Two short gear shafts in a robot's wrist each need a carrier that can be built on the bench and set for gear mesh. Datum is the apex of the mitre gears; measure outward along the shaft.

The shaft runs in two bearings, 8 × 16 × 5 mm. The mitre gear's back is at 18 mm, the spur gear's face at 46 mm, and each needs a 1 mm spacer. The spur gear is up to 38 mm across its tips. It meshes with an idler in the same plane, 54 mm across its tips, whose axis lies 44 mm from the shaft in one place and 41 mm in the other. The aluminium wall has a 25 mm bore from 32 to 42 mm, and a shim of about 0.3 mm goes on its outer face.

In one of the two places the outside also carries a 25 mm bearing from 19 to 26 mm and a seal lip from 26 to 31 mm. Allow 200 N there. The shafts turn at up to 4,200 rpm with about 1 N m, in grease. 2,400 a year.

Both places get the same sleeve. Its body is 24.98 mm outside, which slides by hand into the wall and into the outer bearing, and it runs from 19 to 42.3 mm. I turn it from tempered 42CrMo4 and grind it, because a bearing and a seal lip both run on it.

The two bearing seats lie at the very ends, from 19 to 24 and from 40 to 45 mm, as far apart as the gears allow. Between them the bore drops to 13 mm and leaves a shoulder for each outer ring.

A flange 52 mm across and 2.7 mm thick rests on the shim, so changing the shim moves the mitre gear in or out of mesh. It ends 1 mm short of the spur gear. Three M3 screws sit on a 45 mm circle, where their heads just clear the tips of the gear. One screw must point straight away from the idler; the other two heads then pass its tips by more than 5 mm, but a head that faced the idler would hit it.

The model, in FreeCAD:

```python
"""Small cartridge."""

import math
import FreeCAD as App
import Part
from FreeCAD import Vector

LEAD_IN = 0.5
STEEL_FIT, SNUG = 0.004, 0.02  # bearing seats in steel are K6; a snug fit slides together by hand
CLEAR = {3: 3.4}
SHIM = 0.3
SPACER = 1
BEARINGS = {"688": (8, 16, 5, 10.6)}  # bore, outside, width, inner ring
CHEEK_IDLER_WIDTH = 7
SMALL_MITRE_BACK = 18  # measured from the apex


def bolt_circle(d, count, first=0):
    angles = [math.radians(first + 360 * k / count) for k in range(count)]
    return [(d / 2 * math.cos(a), d / 2 * math.sin(a)) for a in angles]


def revolved(points):
    """A round body from its half section (r, z)."""
    section = [Vector(r, 0, z) for r, z in points]
    face = Part.Face(Part.makePolygon(section + section[:1]))
    return face.revolve(Vector(0, 0, 0), Vector(0, 0, 1), 360)


def stepped(start, *steps, lead=0):
    """The line (r, z) along steps (diameter, to z), with a lead-in at both ends: negative in a bore."""
    line, z = [], start
    for d, to in steps:
        line += [(d / 2, z), (d / 2, to)]
        z = to
    if lead:
        (r0, z0), (r1, z1) = line[0], line[-1]
        line = [(r0 - lead, z0), (r0, z0 + abs(lead)), *line[1:-1], (r1, z1 - abs(lead)), (r1 - lead, z1)]
    return line


CHEEK_DEPTH = 12
CHEEK_FLOOR = 42
CHEEK_GEAR = CHEEK_FLOOR + CHEEK_DEPTH - CHEEK_IDLER_WIDTH - 1
CARTRIDGE_BODY = 25
CARTRIDGE_FLANGE = 52
CARTRIDGE_SCREWS = bolt_circle(45, 3)

# Both faces of both bearings, from the mitre gear outward.
d, width = BEARINGS["688"][1:3]
start, end = SMALL_MITRE_BACK + SPACER, CHEEK_GEAR - SPACER
low, high = start + width, end - width

outside = stepped(start, (CARTRIDGE_BODY - SNUG, CHEEK_FLOOR + SHIM), (CARTRIDGE_FLANGE, end), lead=LEAD_IN)
inside = stepped(start, (d - STEEL_FIT, low), (d - 3, high), (d - STEEL_FIT, end), lead=-0.3)
body = revolved(outside + inside[::-1])

screws = [Part.makeCylinder(CLEAR[3] / 2, 4, Vector(x, y, end - 3)) for x, y in CARTRIDGE_SCREWS]

result = body.cut(screws)
Part.show(result)
```
